- Job: sets the spring of a hydraulic counterbalance cartridge from outside by turning, without moving along its axis, and cannot be blown out.
- Datum: its bearing face on a thrust washer (bore 10.1, outside 14, 1 thick).
- Outward: a 10 mm hole through the washer and a 6 mm housing wall, to be sealed; then a 3/8-24 UNF jam nut, 5.5 thick, bearing at 7.
- Inward: a travelling nut, M8 x 1.25, with a recess 14.5 across and 2.5 deep facing outward, whose floor must be stopped 2 from the datum; its inner end goes as far as 14.6. There a stop nut, M6 x 0.75, must seat.
- Turned with a 4 mm hexagon key.
- Loads: 345 bar on the 10 mm stem plus 1.5 kN of spring, 4.2 kN outward; or 3.8 kN through the stop nut and spring.
- Mineral oil inside, workshop air outside.
- Needed: 3,000 a year.

The thrust acts outward, so a collar inside the wall holds the piece whatever happens to the locknut. At 14 mm across and 2 thick it is sheared over π × 10 × 2 = 63 mm², 67 MPa under 4.2 kN. It also fits the travelling nut's recess.

It is turned from 42CrMo4 bar in steps: a UNF stub, a 9.96 mm stem, the collar, the M8 screw and an M6 tail 8 long. The 6.3 mm neck behind the collar carries 3.8 kN at 123 MPa. Each thread ends in a relief groove. The step from M8 to M6 gives the stop nut its shoulder.

The stem has a groove 3.15 wide for an O-ring and a back-up ring. The stub stands 8 mm beyond the wall, so 2.5 shows past the locknut. Its socket is 4.05 across flats and 4 deep, in a hole drilled to 5.5 so that the broach's chips have room. The piece is zinc plated.

The model, in OpenSCAD:

```openscad
// Adjuster.

$fn = 96;

EDGE = 0.5;
DRILL_POINT = 140;
STEM_FIT = 0.04;
GLAND_DEPTH = 1.2;
BACKED_W = 3.15;
HOUSING_TOP = 34;
RELIEF_W = 2;
END_WALL = 6;
STEM_D = 10;
CHAMBER_TOP = HOUSING_TOP - END_WALL;
BOSS_L = 2.5;
STUB_D = 9.525;
STUB_TOP = 15;
SOCKET_AF = 4.05;
SOCKET_DEPTH = 4;
SOCKET_DRILL = 4.15;
SOCKET_DRILL_DEPTH = 5.5;
STEM_L = 5.6;
STEM_GLAND = 1.7;
STUB_RELIEF_D = 8.1;
THREAD_RELIEF = 1.5;
COLLAR_D = 14;
COLLAR_T = 2;
WASHER_T = 1;
SCREW_D = 8;
SCREW_RELIEF_D = 6.3;
STOP_D = 6;
STOP_RELIEF_D = 4.9;
TAIL_L = 8;
NUT_L = 7.9;
NUT_RECESS = 2.5;
// of the travelling nut: 3.75 turns from over 345 bar down to 10, which lets the load down; set to 212
TRAVEL = 4.7;
SETTING = 2.5;
ADJUSTER_AT = CHAMBER_TOP - WASHER_T;
NUT_AT = ADJUSTER_AT - COLLAR_T + NUT_RECESS - NUT_L - SETTING;
SCREW_END = NUT_AT + SETTING - TRAVEL - BOSS_L - ADJUSTER_AT;
ADJUSTER_END = SCREW_END - TAIL_L;
eps = 0.01;

// Length of a drill's point.
function point(d) = d / 2 / tan(DRILL_POINT / 2);

// Half section of a turned shape, from [diameter, z] corners.
module section(outline) {
    polygon([for (p = outline) [p[0] / 2, p[1]]]);
}

// Half section of a groove from d1 out through the surface at d2.
module groove(d1, d2, z, width) {
    translate([d1 / 2, z])
        square([(d2 - d1) / 2 + eps, width]);
}

// O-ring groove in a piece that seals in this bore.
module gland(bore, z, width = BACKED_W) {
    groove(bore - 2 * GLAND_DEPTH, bore, z, width);
}

// A blind hole with its point, down from z = 0.
module drilling(d, depth) {
    rotate_extrude()
        section([[0, eps], [d, eps], [d, -depth], [0, -depth - point(d)]]);
}

STOP_CHAMFER = (STOP_D - STOP_RELIEF_D) / 2;
STUB_CHAMFER = (STUB_D - STUB_RELIEF_D) / 2;
ADJUSTER_IN = [
    [STOP_RELIEF_D, ADJUSTER_END],
    [STOP_D, ADJUSTER_END + STOP_CHAMFER],
    [STOP_D, SCREW_END],
    [SCREW_D - 2 * EDGE, SCREW_END],
    [SCREW_D, SCREW_END + EDGE],
    [SCREW_D, -COLLAR_T],
    [COLLAR_D, -COLLAR_T],
    [COLLAR_D, 0]
];
ADJUSTER_OUT = [
    [STEM_D - STEM_FIT, 0],
    [STEM_D - STEM_FIT, STEM_L],
    [STUB_D, STEM_L],
    [STUB_D, STUB_TOP - STUB_CHAMFER],
    [STUB_RELIEF_D, STUB_TOP]
];

module adjuster() {
    difference() {
        rotate_extrude()
            difference() {
                section(concat([[0, ADJUSTER_END]], ADJUSTER_IN, ADJUSTER_OUT, [[0, STUB_TOP]]));
                gland(STEM_D, STEM_GLAND);
                groove(STUB_RELIEF_D, STUB_D, STEM_L, THREAD_RELIEF);
                groove(SCREW_RELIEF_D, SCREW_D, -COLLAR_T - RELIEF_W, RELIEF_W);
                groove(STOP_RELIEF_D, STOP_D, SCREW_END - THREAD_RELIEF, THREAD_RELIEF);
            }
        translate([0, 0, STUB_TOP])
            drilling(SOCKET_DRILL, SOCKET_DRILL_DEPTH);
        translate([0, 0, STUB_TOP - SOCKET_DEPTH])
            cylinder(r = SOCKET_AF / 2 / cos(30), h = SOCKET_DEPTH + eps, $fn = 6);
    }
}

adjuster();
```
